A loose hand crank drives the screw of a welding chuck; like a chuck key, it is pulled off before the table turns. Datum: the start of the screw's square, outward positive.

- Square: 18.9 mm across flats, 26 mm long, with a 4 mm cone at its tip. The 24.9 mm round journal behind it can serve as a stop.
- Grip: steel, with an 11.98 mm shank, a 16 mm shoulder and a 20 mm bead beyond it. The shank passes through 19 mm of metal and is riveted over. The hand pushes 71 mm out from the shoulder.
- Effort: 37 N m with no more than 250 N at the hand. Overload: 50 N m.
- Obstacle: 95 mm and more below the screw's axis, the machine's body reaches 47 mm outward of the datum. The crank must swing past it.
- Outdoor use, gloves, knocks.
- 40 a year.

250 N for 37 N m needs at least 148 mm of radius; 160 mm brings it to about 230 N. At that radius the arm swings past the machine's body, so it steps outward and clears it by about 37 mm.

A stepped arm of changing oval section is natural to cast and slow to mill. Ductile iron survives being dropped. The mould parts along the middle of the arm, and the oval sections give their own draft.

The arm tapers from 38 × 15 mm at the hub to 15 × 11 mm. At 50 N m the hand pushes with 312 N, 84 mm out from the slim part, and twists it with 26 N m, about 74 MPa in shear. A 4 mm radius runs the arm into the grip's boss.

The 50 mm hub is drilled 19.5 mm, then broached 19 mm square and 28 mm deep. A 28 mm conical mouth guides it on and seats on the journal. The boss is drilled 12 mm and countersunk for the rivet head. The casting is painted.

The model, in CadQuery:

```python
"""Crank. z = 0 is the hub's face, 1.55 mm inward of the start of the screw's square; outward is -z, and the arm runs along +x."""

from math import cos, radians, sin, tan
import cadquery as cq

DRILL_POINT = 118
EDGE = 1  # chamfer where the grip's shank enters the boss
SQUARE = 19
SOCKET_MOUTH = 28
CRANK_R = 160
HUB_D, HUB_L, BEAD_D, BEAD_L, BEAD_R, HUB_CROWN = 50, 47, 58, 16, 7, 2.5
PILOT_D, PILOT_L, SOCKET_L = 19.5, 34, 28
ARM = [(12, -41, 0, 38, 15), (24, -43, 16, 38, 15), (35, -51, 47, 37, 15), (45, -65, 54, 34, 14), (56, -78, 44, 30, 13), (72, -88, 22, 24, 13),
       (94, -92, 5, 18, 12), (118, -93, 0, 15, 11), (132, -93, 0, 15, 11), (146, -93.5, 0, 15, 12), (160, -93.5, 0, 15, 12)]
ARM_BLEND = 4  # the grip twists the arm, which runs into the boss with this radius
BOSS_D, BOSS_FROM, BOSS_TO, BOSS_R, BOSS_NOSE = 21, -87, -106, 5, 2
GRIP_SHANK_D = 12
RIVET_D = 16
RIVET_SUNK = 2


def turned(outline, x=0):
    """The solid that an outline of (radius, z) sweeps about the upright axis at x."""
    return cq.Workplane("XZ", origin=(x, 0, 0)).polyline(outline).close().revolve(360, (0, 0, 0), (0, 1, 0))


def point(d):
    return d / 2 / tan(radians(DRILL_POINT / 2))


def crank_casting():
    """Hub, swept arm and boss; the mould parts in the plane y = 0."""
    profile = [(0, 0), (0, -HUB_L - HUB_CROWN), (BEAD_D / 2, -HUB_L), (BEAD_D / 2, BEAD_L - HUB_L - 4), (HUB_D / 2, BEAD_L - HUB_L + 1), (HUB_D / 2, 0)]
    outline = cq.Wire.makePolygon([cq.Vector(r, 0, z) for r, z in profile], close=True)
    corners = [v for v in outline.Vertices() if v.Center().x > 1 and v.Center().z < -1]
    outline = outline.fillet2D(BEAD_R, corners)
    hub = cq.Workplane("XZ").add(outline).toPending().revolve(360, (0, 0, 0), (0, 1, 0))
    boss = (
        cq.Workplane("XY", origin=(CRANK_R, 0, BOSS_TO))
        .circle(BOSS_D / 2)
        .extrude(BOSS_FROM - BOSS_TO)
        .edges(">Z").fillet(BOSS_R)
        .edges("<Z").fillet(BOSS_NOSE)
    )
    sections = [
        cq.Workplane(cq.Plane((x, 0, z), (0, 1, 0), (cos(radians(slope)), 0, -sin(radians(slope)))))
        .ellipse(width / 2, thickness / 2)
        .val()
        for x, z, slope, width, thickness in ARM
    ]
    arm = cq.Workplane(obj=cq.Solid.makeLoft(sections))
    # the seam between arm and boss lies on the boss's near side
    seam = cq.selectors.BoxSelector(
        (CRANK_R - BOSS_D / 2 - 1, -BOSS_D / 2, BOSS_TO), (CRANK_R, BOSS_D / 2, BOSS_FROM + 1), boundingbox=True
    )
    return arm.union(boss).edges(seam).fillet(ARM_BLEND).union(hub)


socket = turned([(0, 0), (SOCKET_MOUTH / 2, 0), (PILOT_D / 2, (PILOT_D - SOCKET_MOUTH) / 2), (PILOT_D / 2, -PILOT_L), (0, -PILOT_L - point(PILOT_D))])
square = cq.Workplane("XY", origin=(0, 0, -SOCKET_L)).box(SQUARE, SQUARE, SOCKET_L, centered=(True, True, False))
grip_hole = turned(
    [
        (0, BOSS_TO),
        (GRIP_SHANK_D / 2 + EDGE, BOSS_TO),
        (GRIP_SHANK_D / 2, BOSS_TO + EDGE),
        (GRIP_SHANK_D / 2, BOSS_FROM - RIVET_SUNK),
        (RIVET_D / 2 + EDGE, BOSS_FROM + EDGE),
        (0, BOSS_FROM + EDGE),
    ],
    CRANK_R,
)

result = crank_casting().cut(socket).cut(square).cut(grip_hole)
```
